Each rotor motor of a small quadcopter stands upright in a round pod, and this part holds it down and covers its upper end. Heights count from the pod's rim. The can is 7 mm across and ends at 10.5 mm; its bearing boss, 2.2 mm across, rises another 0.5 mm. The propeller's hub turns from 11.9 mm up. Two spring loops stand on opposite sides of the pod, with inner faces 5.35 mm from the axis, openings 2.4 mm wide and crossbars whose undersides are at 1.5 mm. A shell comes within 5.37 mm of the axis between them. The rotor pulls up with 0.27 N, and more in a crash. The motor turns over 1 W into heat in hover, so air must get out. Four go into each craft, 400,000 a year, and the mould may have no slides.

The collar has to snap on, hold lightly and let heat out. I mould it in PP, which stands the snap and the warm can. The body is 10.5 mm across, with a wall just under 0.8 mm, and steps in to an 8.6 mm neck round the can. A lip at 10.5 mm lies over the can's edge, with a 5.2 mm hole that clears the bearing boss. The top is at 11.4 mm, 0.5 mm below the hub.

Two barbs, 2 mm wide, ride under the loops' crossbars. They catch by 0.35 mm and have 0.15 mm of play in height, so moulding scatter doesn't keep them from snapping in.

Twelve slots, 1.1 mm wide at the top, let air out round the can. They run up into the step and are open there, so cavity and core meet in them and the mould opens along the axis without slides.

CAD program (build123d, mm):

```python
"""Motor collar."""

import math
from build123d import *

DRAFT = 1
RIB_DRAFT = 0.6
SEAM_Z = 25.5
MOTOR_D, MOTOR_L, MOTOR_Z = 7, 20, 16  # 720 coreless motor
COLLAR_R, COLLAR_STEP, COLLAR_TOP, COLLAR_NECK_R, COLLAR_HOLE = 5.25, 33.6, 36.9, 4.3, 5.2
SLOTS, SLOT_W, SLOT_Z = 12, 1.1, 30.8
LOOP_WINDOW = 2.4
LOOP_GAP = 0.1
BARB, BARB_TOP = 0.35, 1.35


def grown(points, by):
    """An anticlockwise outline with every side moved outward."""
    moved = []
    for before, here, after in zip(points[-1:] + points[:-1], points, points[1:] + points[:1]):
        a, b = (Vector(here) - Vector(before)).normalized(), (Vector(after) - Vector(here)).normalized()
        out = Vector(a.Y + b.Y, -a.X - b.X) * (by / (1 + a.dot(b)))
        moved.append((here[0] + out.X, here[1] + out.Y))
    return moved


def plan(points, z, by=0, r=0):
    """A level sketch of an outline, grown and with round corners."""
    with BuildSketch(Plane.XY.offset(z)) as sketch:
        Polygon(*grown(points, by), align=None)
        if r:
            fillet(sketch.vertices(), r)
    return sketch.sketch


def oblong(x0, x1, y0, y1):
    (x0, x1), (y0, y1) = sorted((x0, x1)), sorted((y0, y1))
    return [(x0, y0), (x1, y0), (x1, y1), (x0, y1)]


def lean(height, angle=DRAFT):
    return height * math.tan(math.radians(angle))


def upright(points, plane=Plane.XZ):
    """A sketch of a section, to revolve or extrude."""
    with BuildSketch(plane) as sketch:
        Polygon(*points, align=None)
    return sketch.sketch


def prism(points, root, tip, angle=DRAFT, by=0, r=0):
    """A drafted prism that has this outline at its root and narrows toward its tip."""
    with BuildPart() as part:
        extrude(plan(points, root, by, r), tip - root, dir=(0, 0, 1))
        sides = [face for face in part.faces() if abs(face.normal_at().Z) < 0.5]
        draft(sides, Plane((0, 0, root), z_dir=(0, 0, tip - root)), angle)
    return part.part


def post(d, root, tip, mouth=0):
    """A drafted round post or core pin, of diameter d at its tip; mouth: a lead-in at its root."""
    wide, way = d / 2 + lean(abs(tip - root), RIB_DRAFT), math.copysign(1, tip - root)
    start = [(wide + mouth, root), (wide, root + way * mouth)] if mouth else [(wide, root)]
    with BuildPart() as part:
        revolve(upright([(0, root), *start, (d / 2, tip), (0, tip)]), Axis.Z)
    return part.part


def arc_piece(section, width):
    """The part of a ring of this section that lies at +X within a width."""
    with BuildPart() as part:
        revolve(upright(section), Axis.Z)
        Box(200, width, 200, align=(Align.MIN, Align.CENTER, Align.CENTER), mode=Mode.INTERSECT)
    return part.part


def snap_barb(face, way):
    """The barb that a loop rides over."""
    tip = face + way * (LOOP_GAP + BARB)
    return arc_piece([(face - way * 0.4, 0), (face, 0), (tip, BARB_TOP - 0.25), (tip, BARB_TOP), (face - way * 0.4, BARB_TOP)], LOOP_WINDOW - 0.4)


UP = (Align.CENTER, Align.CENTER, Align.MIN)


def collar_room():
    """The inside of a motor collar, from its seam up, as a section."""
    step, lip, bore = COLLAR_STEP - SEAM_Z - 0.8, MOTOR_Z + MOTOR_L - SEAM_Z, MOTOR_D / 2 + 0.07
    return [(0, 0), (COLLAR_NECK_R + 0.17, 0), (COLLAR_NECK_R + 0.09, step), (bore + 0.3, step), (bore + 0.03, step + 0.5), (bore, lip), (0, lip)]


def collar_slots():
    with BuildPart() as slots:
        with PolarLocations(COLLAR_R, SLOTS, 180 / SLOTS):
            add(prism(oblong(-1.3, 1, -SLOT_W / 2, SLOT_W / 2), COLLAR_STEP - SEAM_Z, SLOT_Z - SEAM_Z, 2))
        add(post(2 * COLLAR_NECK_R, 0, COLLAR_STEP - SEAM_Z), mode=Mode.SUBTRACT)
    return slots.part


step, top = COLLAR_STEP - SEAM_Z, COLLAR_TOP - SEAM_Z
with BuildPart() as collar:
    with BuildSketch(Plane.XZ) as section:
        Polygon((0, 0), (COLLAR_R - 0.03, 0), (COLLAR_R, BARB_TOP - 0.1), (COLLAR_R - 0.08, step - 0.4), (COLLAR_R - 0.4, step), (COLLAR_NECK_R, step), (COLLAR_NECK_R - 0.05, top), (0, top), align=None)
        fillet(section.vertices().group_by(Axis.Y)[-1].sort_by(Axis.X)[-1], 0.8)
    revolve(axis=Axis.Z)
    with Locations(Rot(0, 0, 90), Rot(0, 0, -90)):
        add(snap_barb(COLLAR_R, 1))
    revolve(upright(collar_room()), Axis.Z, mode=Mode.SUBTRACT)
    Cylinder(COLLAR_HOLE / 2, top, align=UP, mode=Mode.SUBTRACT)
    add(collar_slots(), mode=Mode.SUBTRACT)

result = collar.part
```
